- Left wall of a door-mounted outdoor air conditioner, 508 mm wide and 1167 mm high. It ties roof, floor, shelf and partition together.
- Datum: x from the unit's middle, y back from the front covers' face, z up from the underside.
- Front covers: M4 at x -243, z 78, 280, 460 and 1057. The upper one's 18 mm foam strip lies in the plane y 12, from x -252.5 to -234.5; from z 379 to 444 it is cut back to x -243.5 for the drain pan.
- Rear panel: lies on the plane y 230.8; M4 at x -243, five at 240 mm pitch from z 103.5.
- Door flange: M4 from outside at y 24, z 79, 360, 807 and 1088.
- A drain pan reaching to x -242 is slid in from the front, between z 380 and 442.
- Load: 600 N, the whole unit, when it hangs from the left eye bolt alone.
- Rain wets the outside. The unit may weigh 70 kg at most.
- Needed: 2,000 a year.

One sheet, bent into a shallow channel, gives the wall and both frames for the covers. It is 1.2 mm galvanised steel, laser cut, bent, and powder coated once the case is welded.

Strength doesn't set the thickness: 600 N over 218.8 x 1.2 mm is 2.3 MPa. Weight does, since 2 mm sheet would add about 1.9 kg to this wall alone.

The lips are 20 mm wide, so the upper cover's 18 mm foam strip lies wholly on the front one. The screw line runs 11 mm from the outer face and leaves 9 mm to the lip's edge.

The pan is wider than the opening between the lips. I notch the front lip to x -243.5, from z 379 to 444, which gives the pan 1.5 mm at its end and 2 mm above. The lip is still 10.5 mm wide there, and carries the 9 mm that are left of the foam strip.

Only the four holes for the door flange go through the outer face. They take blind nuts, so rain finds no way in.

The model, in OpenSCAD:

```openscad
// Left side.

$fn = 96;

SHEET = 1.2;  // every bend has an inside radius of one thickness
NUT_HOLE = 5.4;
COVER_STANDOFF_D = 7.1;
WIDTH = 508;
DEPTH = 232;
HEIGHT = 1167;
HALF = WIDTH / 2;
INNER = HALF - SHEET;
FRONT = 12;  // outer faces of the lips
REAR = DEPTH - SHEET;
LIP = 20;
FLANGE_Y = 24;  // clinch nuts for the door flange; they are blind, so that no rain gets in
FLANGE_ZS = [79, 360, HEIGHT - 360, HEIGHT - 79];
SCREW_EDGE = 11;
SIDE_SCREW_X = HALF - SCREW_EDGE;
LOWER_SCREW_ZS = [78, 280];
UPPER_SCREW_ZS = [460, 1057];
PANEL_SCREW_ZS = [for (k = [-2:2]) HEIGHT / 2 + 240 * k];
SHELF_Z = 375;
LINING_T = 5;
PAN_REACH = 242;
PAN_Z = SHELF_Z + LINING_T;
PAN_H = 20;
PAN_PLAY = 1;
PAN_RIM = PAN_Z + PAN_H;
PAN_LIFT = 42;  // how far above its seat the pan goes in
PAN_GATE_X = PAN_REACH + 1.5 * PAN_PLAY;  // its way through the sides' lips
PAN_GATE_Z = [PAN_Z - PAN_PLAY, PAN_RIM + PAN_LIFT + 2 * PAN_PLAY];
eps = 0.01;

// The outline through the centres of the bends, grown by r.
module bend_outline(r) {
    offset(r = r)
        offset(delta = -2 * SHEET)
            translate([HALF - 2 * LIP, FRONT])
                square([2 * LIP, REAR - FRONT]);
}

// The sheet with its front and rear lips, seen from above.
module profile() {
    intersection() {
        difference() {
            bend_outline(2 * SHEET);
            bend_outline(SHEET);
        }
        translate([HALF - LIP, 0])
            square([LIP + 1, DEPTH]);
    }
}

// Round holes through the lip whose low face is at y.
module pierce_lip(y, zs, d) {
    for (z = zs)
        translate([SIDE_SCREW_X, y - eps, z])
            rotate([-90, 0, 0])
                cylinder(d = d, h = SHEET + 2 * eps);
}

// Notches the front lip, so that the drain pan passes.
module pan_gate() {
    translate([HALF - LIP - eps, FRONT - eps, PAN_GATE_Z[0]])
        cube([PAN_GATE_X - (HALF - LIP) + eps, SHEET + 2 * eps, PAN_GATE_Z[1] - PAN_GATE_Z[0]]);
}

module right_side() {
    difference() {
        linear_extrude(height = HEIGHT)
            profile();
        for (z = FLANGE_ZS)
            translate([INNER - eps, FLANGE_Y, z])
                rotate([0, 90, 0])
                    cylinder(d = NUT_HOLE, h = SHEET + 2 * eps);
        pierce_lip(FRONT, concat(LOWER_SCREW_ZS, UPPER_SCREW_ZS), COVER_STANDOFF_D);
        pierce_lip(REAR - SHEET, PANEL_SCREW_ZS, NUT_HOLE);
        pan_gate();
    }
}

mirror([1, 0, 0])
    right_side();
```
